A touch screen sits behind a window in a 6 mm board panel, with its glass against the panel's rear face, and two supports, 10 a year, must hold it by its ears without any screw showing in front. Taking the screen's centre as datum, its case is 205 mm wide, 140 mm high and 12 mm deep, and its 2 mm thick ears begin where the case ends, 12 mm behind the glass, with holes for 3.5 mm screws at 114.5 mm left and right and 50 mm above and below. The screen weighs 0.42 kg, and a user may press on it with 50 N.

No screw may show in front, so the support is glued to the panel and the screen is screwed to the support from behind. Plywood suits both: it glues well to board and holds tapping screws across its plies.

The batten is 12 mm thick, the depth of the case, so the ears lie flat on it while the glass just meets the panel. It is 23 mm wide, centred on the screws. Its inner edge then falls at 103 mm, which leaves 0.5 mm at each flank of the case; the screws locate the screen sideways. A 24 mm batten would end at 102.5 mm, exactly at the flank. That would leave no play: a case or a batten only 0.2 mm too wide would keep the screen from going in between the glued pair.

At 140 mm long, it leaves 20 mm of wood beyond each screw. The two 2.5 mm pilot holes go right through, so they can't be drilled too shallow. Even if one batten takes the whole 50 N press, its glue sees only 50 / (23 x 140) = 0.016 MPa on average.

The part in build123d (millimetres):

```python
"""Display batten.

Its origin is the middle of the face glued to the panel, 114.5 mm beside the screen's centre; y is up and z runs to the rear.
"""

from build123d import *

SIDES = (-1, 1)
PILOT = {2.2: 1.8, 2.9: 2.3, 3: 2.55, 3.5: 2.5}  # thread-forming screws
SCREEN_EARS = (229, 100)
BATTEN = (23, 140, 12)  # its inner edge stands 0.5 clear of the screen's case
BELOW = (Align.CENTER, Align.CENTER, Align.MAX)


def bore(d, depth):
    Cylinder(d / 2, depth, align=BELOW, mode=Mode.SUBTRACT)


with BuildPart() as batten:
    with BuildSketch():
        Rectangle(*BATTEN[:2])
    extrude(amount=BATTEN[2])
    with Locations(*[(0, s * SCREEN_EARS[1] / 2, BATTEN[2]) for s in SIDES]):
        bore(PILOT[3.5], BATTEN[2])

result = batten.part
```
